The tether of an underwater vehicle pulls on a ring that swivels round a 16 mm mast. The ring needs a fixed shoulder to turn on.

1. The shoulder lies 36 mm above a clamp collar 36 mm across, which is already fixed to the mast.
2. The plastic swivel ring is 28 mm across with a 16.2 mm bore. It turns slowly, wet, with sand about.
3. In the worst case the tether pulls 345 N straight down on the shoulder.
4. The part slides on from the top of the mast and must not rattle or turn with the ring.
5. Nothing may stand out beyond the ring, where a cord could catch.
6. Sea water. 30 a year.

This is a spacer that must stay still while the ring above it turns. I turn it from 6061-T6, 36 mm long, so it rests on the clamp collar and passes any downward pull straight on. No screw has to carry that load.

The bore is 16.1 mm, an easy slide on the mast. The outside is 28 mm, the same as the swivel ring, so there is no ledge for a cord. Its end face runs from the bore out to 26 mm, inside a 1 mm chamfer. At 345 N the pressure on the plastic is about 1 MPa.

One M4 set screw at mid-height stops rattle and rotation. The wall is 6 mm, so a 6 mm screw ends flush with the outside. Two shallow ring grooves are turned in the outside.

The part in FreeCAD (millimetres):

```python
"""Mast sleeve."""

import FreeCAD as App
import Part
from FreeCAD import Vector

MAST_D = 16
SLEEVE_D = 28
SLEEVE_BORE = MAST_D + 0.1
SLEEVE_L = 36
SLEEVE_GROOVES = [(25, 8, 11), (26, 29, 32)]
UP = Vector(0, 0, 1)
CENTRE = Vector(0, 0, 0)


def profile(points):
    """Half section (radius, z) to revolve."""
    corners = [Vector(r, 0, z) for r, z in points]
    return Part.Face(Part.makePolygon(corners + corners[:1]))


def ring(inner, outer, low, high):
    return profile([(inner / 2, low), (outer / 2, low), (outer / 2, high), (inner / 2, high)])


def bush_profile(inner, outer, length, edge):
    a, b = inner / 2, outer / 2
    return profile([(a, 0), (b - edge, 0), (b, edge), (b, length - edge), (b - edge, length), (a, length)])


sleeve = bush_profile(SLEEVE_BORE, SLEEVE_D, SLEEVE_L, 1).revolve(CENTRE, UP, 360)
for d, low, high in SLEEVE_GROOVES:
    sleeve = sleeve.cut(ring(d, SLEEVE_D + 2, low, high).revolve(CENTRE, UP, 360))
sleeve = sleeve.cut(Part.makeCylinder(4 / 2, SLEEVE_D, Vector(0, 0, SLEEVE_L / 2), Vector(0, -1, 0)))

result = sleeve
Part.show(result)
```
